Twelve of these carry a 4-tonne tracked machine on its rubber belts, 360 a year, in mud and water and without greasing. Each turns on a fixed 30 mm axle, 45 mm above the belt's running face, between two thrust faces, 50 mm across and 122.6 mm apart, and uses bought parts at both ends: a 30 x 36 x 25 bronze bush, and outside it a 30 x 42 x 7 shaft seal that keeps the oil in. The belt has two rows of guide horns, 20 mm high, which stand between 14 and 34 mm each side of the middle; when the machine rocks onto its end rollers, one may carry 20 kN.

Horns in the middle and load at the sides give the shape: two treads of 90 mm diameter, each 22 mm wide, with a 45 mm waist between them. The treads start 39 mm from the middle, 5 clear of the horns, and the waist passes 2.5 mm over their tips.

The treads lie largely over the bushes, so the load goes almost straight to the axle and the waist hardly bends. At 20 kN the two bushes see 20,000/(2 × 30 × 25) = 13 MPa. Only 4.5 mm of wall remains between bush seat and waist, so I turn the roller from heat-treated 42CrMo4, which also resists wear on the treads.

Each end has a 36 mm seat for the bush and a 42 mm seat for the seal. Between the bushes the bore is 32 mm, which leaves room for oil round the axle. It is filled through a 6 mm threaded hole in the waist. At 122 mm long, the roller has 0.6 mm of end play. In seats 7 mm deep the seals would lie flush with its ends, and one that is 0.2 mm over its width would rub on the thrust face before the steel does. So the seal seats are 7.5 mm deep, which keeps even that seal 0.3 mm below the roller's end, and the bush seats end 32.5 mm from the roller's ends.

The part in FreeCAD (millimetres):

```python
"""Track roller. A bush and a seal at each end; the room between them is filled with oil through its waist.

The axle lies along z. One end of the roller is at z = 0, and its middle, over the middle of the belt, at z = 61.
"""

import FreeCAD as App
import Part
from FreeCAD import Vector

BUSH_OUTSIDE = {25: 32, 30: 36, 35: 41, 40: 46, 50: 58, 60: 70}  # the sizes of ISO 4379 bushes
ROLLER_R = 45
ROLLER_W = 122
AXLE_D = 30
ROLLER_WAIST, SEAL_D, SEAL_W = 22.5, 42, 7  # for DIN 3760 seals
SEAL_SEAT = SEAL_W + 0.5  # deep enough to keep a seal that is over its width off the thrust face


seat, seal, foot, tread = BUSH_OUTSIDE[AXLE_D] / 2, SEAL_D / 2, SEAL_SEAT + 25, 22
half = [(seat - 2, foot), (seat, foot), (seat, SEAL_SEAT + 0.5), (seat + 0.5, SEAL_SEAT), (seal, SEAL_SEAT), (seal, 0.5), (seal + 0.5, 0), (ROLLER_R - 1, 0), (ROLLER_R, 1), (ROLLER_R, tread), (ROLLER_WAIST, tread)]
corners = half + [(r, ROLLER_W - z) for r, z in reversed(half)]
points = [Vector(r, 0, z) for r, z in corners]
profile = Part.Face(Part.makePolygon(points + points[:1]))
roller = profile.revolve(Vector(0, 0, 0), Vector(0, 0, 1), 360)
roller = roller.cut(Part.makeCylinder(6 / 2, ROLLER_R, Vector(0, 0, ROLLER_W / 2), Vector(1, 0, 0)))

result = roller
Part.show(result)
```
